Battery cells in a vehicle's tray are held down by bars that run lengthwise above the joints between columns.

Datum: the bar's middle, level with the tray's flanges.

- A sponge strip, 25 mm wide and 863 mm long, lies between bar and cells. It must stay squeezed by about 2 mm along its whole length.
- The tray's flanges take an M8 screw at ±459 mm. Beams leave 950 mm of length.
- About 361 mm toward one end, an insulated cell link 12 mm thick crosses over the bar, with its underside 22 mm up. Further in, 80 mm of height is free.
- The nearest terminals are 56 mm to each side.
- Upward load: 2 kN, spread along the strip.
- Three to a battery, 180 a year.

Stiffness decides this bar, as the strip is squeezed by only 2 mm. Under the link there is room for a height of 18 mm. A bar of 25 x 18 mm all along would bow by over 8 mm under 2 kN and let the middle cells go. So I stand the bar on edge, 50 mm high in the middle, where the height is free. A full-height bar bows by 0.4 mm, and the low ends add only about 0.2, as the moment there is small.

From 340 mm outward it drops to 18 mm and passes 4 mm under the link. Both ends are alike, so it fits either way round. The step is a 45° slope with rounded corners. The weakest section is at its foot: 109 N m on 25 x 18 mm makes 81 MPa, which S235 takes easily.

The profile is cut by laser from 25 mm plate, 946 mm long, and a 9 mm hole is drilled through each end for the screw.

CAD program (CadQuery, mm):

```python
"""Clamp bar. Lies along x and stands on edge, on y = 0, with y up; z = 0 is a side face, 12.5 mm from the bar's middle."""

import cadquery as cq

SIDES = (1, -1)
CLAMP_Y = 459
CLAMP_W = 25
CLAMP_H = 50
CLAMP_L = 946
CLAMP_END_H, CLAMP_END_Y = 18, 340  # the ends pass under the links
M8_CLEAR = 9


half = [(CLAMP_L / 2, 0), (CLAMP_L / 2, CLAMP_END_H), (CLAMP_END_Y, CLAMP_END_H), (CLAMP_END_Y + CLAMP_END_H - CLAMP_H, CLAMP_H)]

bar = (
    cq.Workplane("XY")
    .polyline(half + [(-x, y) for x, y in reversed(half)])
    .close()
    .extrude(CLAMP_W)
    .edges("|Z")
    .filter(lambda e: abs(e.Center().x) < CLAMP_Y)
    .fillet(15)
    .faces("<Y")
    .workplane(origin=(0, 0, CLAMP_W / 2))
    .pushPoints([(s * CLAMP_Y, 0) for s in SIDES])
    .hole(M8_CLEAR)
)

result = bar
```
